The belly hatch of a small drone is held by magnets and must lift out without tools. Along each side of its opening runs a ledge that the hatch rests against. Datum: centreline and the opening's rear end; the ledge's lower face is the joint.

- Opening: 143 mm long.
- Side frame's outer face: 32.4 mm out, straight.
- Shell's inner face at the joint: 43.4 mm out at the rear, 44.0 mm at 65 mm ahead, 39.9 mm at the front end.
- Hatch magnets, 5 × 2 mm, face the joint 36.5 mm out, 31 and 111 mm ahead. Each pair pulls about 4.5 N.
- Two hatch tongues, 2 mm thick, rise 5 mm above the joint from 32.7 to 37 mm out. They stand 18 to 20 and 135 to 137 mm ahead, and must locate the hatch yet let it tilt out.
- A landing pushes the hatch up with 44 N per side.
- 400 a year.

A 2 mm strip of plywood matches the magnets' thickness, so they are bonded flush into plain 5.1 mm holes and the whole piece is one laser cut. The inner edge is straight against the side frame and the outer edge follows the shell. Bonded along both, the strip stiffens the cut edge of the shell and passes the landing push into the frame.

The two notches are the real choice. A close slot round each tongue would locate the hatch but trap it. I make each notch 8.3 mm long, with 0.3 mm of play toward its own end of the opening and 6 mm the other way. Together the two tongues fix the hatch fore and aft, and either end can still be tilted out. Sideways the notch stops 0.3 mm beyond the tongue. About 3 mm of wood remains outside the front notch, its narrowest place, where the shell backs it.

The model, in FreeCAD:

```python
"""Sill. Each notch stops a tongue toward its own end of the hatch and is slack the other way, so the hatch can be tilted out.

Drawn flat: x runs out from the centreline and y ahead from the drone's tail, so the opening's rear end is at y = 285.
The left ledge's lower face, the joint, is at z = 2; the right ledge is the same piece turned over.
"""

from math import cos, hypot, radians, tan
import FreeCAD as App
import Part
from FreeCAD import Vector

PLY = 2  # frames and trays
LAMINATE = 2
BOND = 0.15
WALL = 1
FUSELAGE = [
    (0, 1.3, 125, 2, -52, -110, 0.3, 0.06),
    (40, 7.9, 113, 2, -52, -111, 0.16, 0.06),
    (80, 14.5, 86, 2, -52, -104, 0.12, 0.06),
    (120, 21.1, 49, 2, -51, -92, 0.2, 0.08),
    (160, 27.7, 28.5, 1, -46, -81, 0.48, 0.18),
    (200, 35.8, 28, 0, -33, -75, 0.54, 0.4),
    (240, 42, 29, -2, -22, -73, 0.55, 0.53),
    (290, 45.5, 30, -3, -14, -73, 0.55, 0.6),
    (350, 46, 30, -3, -13, -73, 0.55, 0.62),
    (400, 44, 28, -6, -15, -72, 0.52, 0.61),
    (440, 40.5, 24, -12, -18, -68, 0.48, 0.57),
    (480, 34, 16, -17, -20, -58, 0.44, 0.48),
    (505, 27.5, 8, -19, -20.5, -48.5, 0.42, 0.42),
    (519, 22.5, 2.5, -19.5, -20.5, -42.5, 0.41, 0.41),
]
HATCH_REAR, HATCH_FRONT, HATCH_Y, HATCH_GAP = 285, 428, -34, 0.8
SILL_Y = HATCH_Y - HATCH_GAP
MAGNET_D, MAGNET_X, MAGNET_Z = 5, 36.5, (316, 396)
FORMER_Z = (303, 420)
FORMER_PLAY = 0.3
TONGUE_X = 37
TONGUE_SLACK = 6
DIHEDRAL = 3
ROOT = 32.5
FRAME_X = ROOT - LAMINATE - PLY


def fuselage_row(z):
    """The fuselage's sizes at any z, on fair curves through its rows."""
    steps = [b[0] - a[0] for a, b in zip(FUSELAGE, FUSELAGE[1:])]
    rates = [[(v - u) / h for u, v in zip(a, b)] for a, b, h in zip(FUSELAGE, FUSELAGE[1:], steps)]
    slopes = [rates[0], *([2 * p * q / (p + q) if p * q > 0 else 0 for p, q in zip(a, b)] for a, b in zip(rates, rates[1:])), rates[-1]]
    k = sum(z > row[0] for row in FUSELAGE[1:-1])
    h = steps[k]
    t = (z - FUSELAGE[k][0]) / h
    return [(1 + 2 * t) * (1 - t) ** 2 * a + t * (1 - t) ** 2 * h * p + t * t * (3 - 2 * t) * b + t * t * (t - 1) * h * q
            for a, b, p, q in zip(FUSELAGE[k], FUSELAGE[k + 1], slopes[k], slopes[k + 1])]


def bezier(points):
    curve = Part.BezierCurve()
    curve.setPoles(points)
    return curve.toShape()


def half_section(z, out):
    """Five edges from deck to keel, out from the shell's inner face: two conics, the flat side, two conics."""
    _, half, top, high, low, bottom, deck, keel = fuselage_row(z)
    top -= (WALL - out) * (hypot(1, fuselage_row(z + 1)[2] - top) - 1)  # keeps the wall along the fin's swept edge
    quarters = []
    for start, end, full, way in ((high, top - WALL, deck, 1), (low, bottom + WALL, keel, -1)):
        wide, flank = half - WALL, (full ** 6 + 0.35 ** 6) ** (1 / 6)
        side, corner = Vector(wide, start, z), Vector(wide, start + flank * (end - start), z)
        knee, crown = Vector(full * wide, end, z), Vector(0, end, z)
        chine = corner + (knee - corner) * (flank / (flank + full))
        n0, n1, n2 = Vector(1, 0, 0), Vector(abs(knee.y - corner.y), way * (wide - knee.x), 0), Vector(0, way, 0)
        n1.normalize()
        quarters.append([side + n0 * out, corner + (n0 + n1) * (out / (1 + n0.dot(n1))), chine + n1 * out,
                         knee + (n1 + n2) * (out / (1 + n1.dot(n2))), crown + n2 * out])
    a, b = quarters[0][::-1], quarters[1]
    return [bezier(a[:3]), bezier(a[2:]), Part.LineSegment(a[-1], b[0]).toShape(), bezier(b[:3]), bezier(b[2:])]


def inside_width(y, z):
    """Half the width that a plate may have inside the shell."""
    points = [point for edge in half_section(z, 0) for point in edge.discretize(25)[:-1]]
    a, b = next((a, b) for a, b in zip(points, points[1:]) if a.y >= y > b.y)
    return a.x + (b.x - a.x) * (y - a.y) / (b.y - a.y) - BOND


def frame_inside(y):
    """Half the width between the side frames, which lean with the wing roots."""
    return FRAME_X / cos(radians(DIHEDRAL)) - y * tan(radians(DIHEDRAL))


def hatch_rail(y, inner, rear, front):
    """A strip along the hatch's edge that follows the shell at height y."""
    edge = [Vector(inside_width(y, z), z, 0) for z in (rear + (front - rear) * k / 6 for k in range(7))]
    spline = Part.BSplineCurve()
    spline.interpolate(edge)
    ends = Part.makePolygon([edge[-1], Vector(inner, front, 0), Vector(inner, rear, 0), edge[0]])
    rail = Part.Face(Part.Wire([spline.toShape(), *ends.Edges])).extrude(Vector(0, 0, PLY))
    for z in MAGNET_Z:
        rail = rail.cut(Part.makeCylinder(MAGNET_D / 2 + 0.05, PLY, Vector(MAGNET_X, z, 0)))
    return rail


rear, front = FORMER_Z
sill = hatch_rail(SILL_Y, frame_inside(SILL_Y) + PLY, HATCH_REAR, HATCH_FRONT)
for y in (rear - FORMER_PLAY, front - TONGUE_SLACK):
    sill = sill.cut(Part.makeBox(TONGUE_X + FORMER_PLAY, FORMER_PLAY + PLY + TONGUE_SLACK, PLY, Vector(0, y, 0)))

result = sill
Part.show(result)
```
